Design the lift-out dust container of a robot vacuum, without its lid. It needs 140 ml of room for dirt and carries 50 g.

Heights are from the floor, x is forward from the robot's centre. The well that it drops into is 118 x 125.6 mm at 45.7 mm height, from x = -68.8 to 49.3, and narrows by 3 degrees a side. Its upright corners are rounded to 12.8 mm at that height. Behind x = -1.3 the well has a shelf at 35.7 mm; in front, keep above 18 mm. The fan's inlet, 36 mm across, is under the shelf at x = -40, inside a foam ring of 39 to 45 mm. A filter frame, 48 x 110 mm, lies centred over the inlet, its underside at 39.7 mm.

Air comes up through a slot in the robot's base, 56.6 mm wide, from x = 30.7 to 41.3, at 2.1 l/s. A silicone flap must shut the way in when the fan stops. The lid snaps on at 45.7 mm. People lift the box with two fingers. 200,000 a year; no slides in a mould this big.

I follow the well with a gap of 0.8 mm and the same 3 degrees, so the box drops in freely and leaves its mould easily. It is ABS with 1.3 mm walls, deep in front and shallow over the fan. About 160 ml remain for dirt.

The suction mouth is part of the box, so no joint can leak between them. It is 55 mm wide and reaches down to 2.6 mm at its back, while its front edge stops at 7.5 mm to let crumbs under. Inside, the passage rises to 36 mm, so dirt settles below its end. The flap lies on top, held by two pegs that are melted into heads.

A kerb 2.7 mm high carries the filter and keeps the clean space apart from the dirt. A 36 mm hole leads on to the fan.

Two bays, 24 mm long and 20 mm deep, waist the sides for the fingers. Small lugs there hold the lid. The core passes down through the mouth, so no slides are needed.

The model, in CadQuery:

```python
"""Dust box."""

from math import radians, tan
import cadquery as cq

DRAFT, RIB_DRAFT = 1, 0.8
RIB = 1.2
STAKE_D = 5.6
STAKE_H = 0.9
FAN_AT = (-40, 0)
INLET_D = 36
BOX_REAR = -68
BOX_STEP = -0.5
BOX_FRONT = 48.5
BOX_W = 124
BOX_ROUND = 12
BOX_WALL = 1.3
BOX_DRAFT = 3
BOX_Z, BOX_STEP_Z, BOX_TOP_Z = 18.3, 35.7, 45.7
GRIP_X = 0
GRIP_L = 24
GRIP_DEPTH = 20
GRIP_ROUND = 6
LATCH_W = 8
LUG_T = 0.9
LUG_Z = 37.7
MOUTH_X, MOUTH_L, MOUTH_END_L, MOUTH_W, MOUTH_Z, MOUTH_FRONT_Z, RISER_Z = 31.5, 9, 6.5, 55, 2.6, 7.5, 36
FLAP_T = 0.5
FLAP_LAP = 0.5
FLAP_NECK = 3
FLAP_EYE = 9
FLAP_PEG_D = 3
FLAP_X, FLAP_HALF = MOUTH_X + MOUTH_L, MOUTH_W / 2 + FLAP_LAP
FLAP_PEG_Y = FLAP_HALF + FLAP_NECK + FLAP_EYE / 2
FILTER_X = -40
FILTER_L = 48
FILTER_W = 110
FILTER_ROUND = 5
KERB_Z = 39.7


def lean(height, angle=DRAFT):
    return height * tan(radians(angle))


def both_sides(x, y):
    return [(x, y), (x, -y)]


def tapered(outline, z0, z1, angle=DRAFT):
    """The outline at z0, extruded to z1 and narrowing by its draft."""
    return cq.Workplane("XY", origin=(0, 0, z0)).placeSketch(outline).extrude(z1 - z0, taper=angle)


def oblong(length, width, radius, at=(0, 0)):
    return cq.Sketch().push([at]).rect(length, width).reset().vertices().fillet(radius).reset()


def well_outline(grow=0):
    return oblong(BOX_FRONT - BOX_REAR + 2 * grow, BOX_W + 2 * grow, BOX_ROUND + grow, ((BOX_FRONT + BOX_REAR) / 2, 0))


def behind_step(grow, step):
    """The space under the shelf, behind the sloping step."""
    front = BOX_STEP - grow
    return (
        cq.Workplane("XZ")
        .polyline([(-2 * BOX_W, 0), (front + lean(step, BOX_DRAFT), 0), (front, step), (-2 * BOX_W, step)])
        .close()
        .extrude(BOX_W, both=True)
    )


def tub(outline, grow, top, step, bottom):
    """The stepped form of the dust box or its well, grown sideways: deep in front, shallow over the fan."""
    return tapered(outline(grow), top, bottom, BOX_DRAFT).cut(behind_step(grow, step))


def mouth_outline(grow=0):
    """The suction mouth: straight behind, bowed in front."""
    back, half = MOUTH_X - grow, MOUTH_W / 2 + grow
    ends = [(MOUTH_X + MOUTH_END_L + 0.8 * grow, side * half) for side in (-1, 1)]
    return (
        cq.Sketch()
        .arc(ends[0], (MOUTH_X + MOUTH_L + grow, 0), ends[1])
        .segment(ends[1], (back, half))
        .segment((back, half), (back, -half))
        .segment((back, -half), ends[0])
        .assemble()
        .reset()
        .vertices()
        .fillet(2.5 + grow)
        .reset()
    )


def filter_outline(grow=0):
    return oblong(FILTER_L + 2 * grow, FILTER_W + 2 * grow, FILTER_ROUND + grow, (FILTER_X, 0))


def box_outline(grow=0):
    """The dust box from above: waisted by a finger bay on each side."""
    lip_y = BOX_W / 2 - GRIP_ROUND
    waist = cq.selectors.BoxSelector((GRIP_X - GRIP_L, -BOX_W, -1), (GRIP_X + GRIP_L, BOX_W, 1))
    feet = cq.selectors.BoxSelector((GRIP_X - GRIP_L, -lip_y, -1), (GRIP_X + GRIP_L, lip_y, 1))
    return (
        well_outline(grow)
        .push(both_sides(GRIP_X, BOX_W / 2))
        .rect(GRIP_L - 2 * grow, 2 * (GRIP_DEPTH - grow), mode="s")
        .reset()
        .vertices(feet)
        .fillet(GRIP_ROUND - grow)
        .reset()
        .vertices(waist - feet)
        .fillet(4 + grow)
        .reset()
    )


def mouth_relief():
    """What is cut from the mouth's front, so that crumbs pass under it and stop at its back."""
    back = MOUTH_X + 2.5
    return (
        cq.Workplane("XZ")
        .polyline([(back, MOUTH_Z), (back + 2.5, MOUTH_FRONT_Z), (back + MOUTH_L, MOUTH_FRONT_Z), (back + MOUTH_L, MOUTH_Z)])
        .close()
        .extrude(MOUTH_W / 2 + 1, both=True)
    )


head_d = STAKE_D
head_h = STAKE_H

floor_z = BOX_Z + BOX_WALL
shelf_z, head_z = BOX_STEP_Z + BOX_WALL, RISER_Z + FLAP_T
box = tub(box_outline, 0, BOX_TOP_Z, BOX_STEP_Z, BOX_Z)
box = box.cut(tub(box_outline, -BOX_WALL, BOX_TOP_Z, shelf_z, floor_z))

# The mouth reaches down to the floor; its riser ends under the flap, whose two pegs stand beside it
box = (
    box.union(tapered(mouth_outline(), BOX_Z, MOUTH_Z, RIB_DRAFT))
    .union(tapered(mouth_outline(), floor_z, RISER_Z, RIB_DRAFT))
    .cut(tapered(mouth_outline(-RIB), RISER_Z, MOUTH_Z, RIB_DRAFT))
    .cut(mouth_relief())
)
spread = lean(RISER_Z - floor_z, RIB_DRAFT)
for x, y in both_sides(FLAP_X, FLAP_PEG_Y):
    peg = (
        cq.Workplane("XZ", origin=(x, y, 0))
        .polyline(
            [
                (0, floor_z),
                (FLAP_PEG_D / 2 + spread, floor_z),
                (FLAP_PEG_D / 2, RISER_Z),
                (FLAP_PEG_D / 2 - lean(FLAP_T, RIB_DRAFT), head_z),
                (head_d / 2, head_z),
                (head_d / 2 - lean(head_h, RIB_DRAFT), head_z + head_h),
                (0, head_z + head_h),
            ]
        )
        .close()
        .revolve(360, (0, 0, 0), (0, 1, 0))
    )
    web = (
        cq.Workplane("XY", origin=(x, y, floor_z))
        .rect(1 + 2 * spread, FLAP_EYE - 1 + 2 * spread)
        .extrude(RISER_Z - floor_z, taper=RIB_DRAFT)
    )
    box = box.union(peg).union(web)

# Lugs for the lid's latches
for x, y in both_sides(GRIP_X, BOX_W / 2 - GRIP_DEPTH):
    lug = (
        cq.Workplane("XY", origin=(x, y, BOX_TOP_Z))
        .rect(LATCH_W, 2 * LUG_T)
        .extrude(LUG_Z - BOX_TOP_Z, taper=RIB_DRAFT)
    )
    box = box.union(lug)

# Kerb that parts the clean side under the filter from the dirt, and the outlet to the fan
box = box.union(tapered(filter_outline(), shelf_z, KERB_Z))
box = box.cut(tapered(filter_outline(-RIB), shelf_z, KERB_Z, 0))
outlet = (
    cq.Workplane("XY", origin=(*FAN_AT, shelf_z))
    .circle(INLET_D / 2)
    .extrude(BOX_STEP_Z - shelf_z, taper=DRAFT)
)
box = box.cut(outlet)

result = box
```
